- Purpose: stop crumbs and grit over 0.2 mm before they reach a small vacuum's fan, while passing 2 l/s of air.
- Datum: centre of the supporting frame. The disc lies flat against the frame's underside.
- Frame: ABS, with a seat from radius 28.8 to 31.2, bounded outside by a wall of 62.4 mm bore; six radial spokes 1.6 mm wide; a solid centre 16 mm across.
- Suction of up to 400 Pa presses the disc against the frame. It must stay taut and stand being brushed clean.
- Dry indoor air.
- Quantity: 100,000 a year.

A woven polyester with 0.15 mm openings stops 0.2 mm grit. It can be melted into a plastic frame, which holds it taut without a clamping ring.

The disc is cut flat from the roll on a steel-rule die. At 62 mm it drops into the 62.4 mm wall with 0.2 mm all round and overlaps the outer seat by 2.2 mm for the weld. A 10 mm hole in the middle leaves a 3 mm overlap on the solid centre, where no air passes. The cloth is 0.3 mm thick.

About 2,200 mm² stays open between the spokes, so 2 l/s passes at 0.9 m/s.

The part in FreeCAD (millimetres):

```python
"""Filter mesh. Origin: the middle of its underside; its upper face, at z = 0.3, lies against the frame."""

import FreeCAD as App
import Part
from FreeCAD import Vector

MESH_D = 62
MESH_HOLE = 10
MESH_T = 0.3

# Its weave, with openings of 0.15, is drawn as a plain disc
mesh = Part.makeCylinder(MESH_D / 2, MESH_T)
mesh = mesh.cut(Part.makeCylinder(MESH_HOLE / 2, MESH_T))

result = mesh
Part.show(result)
```
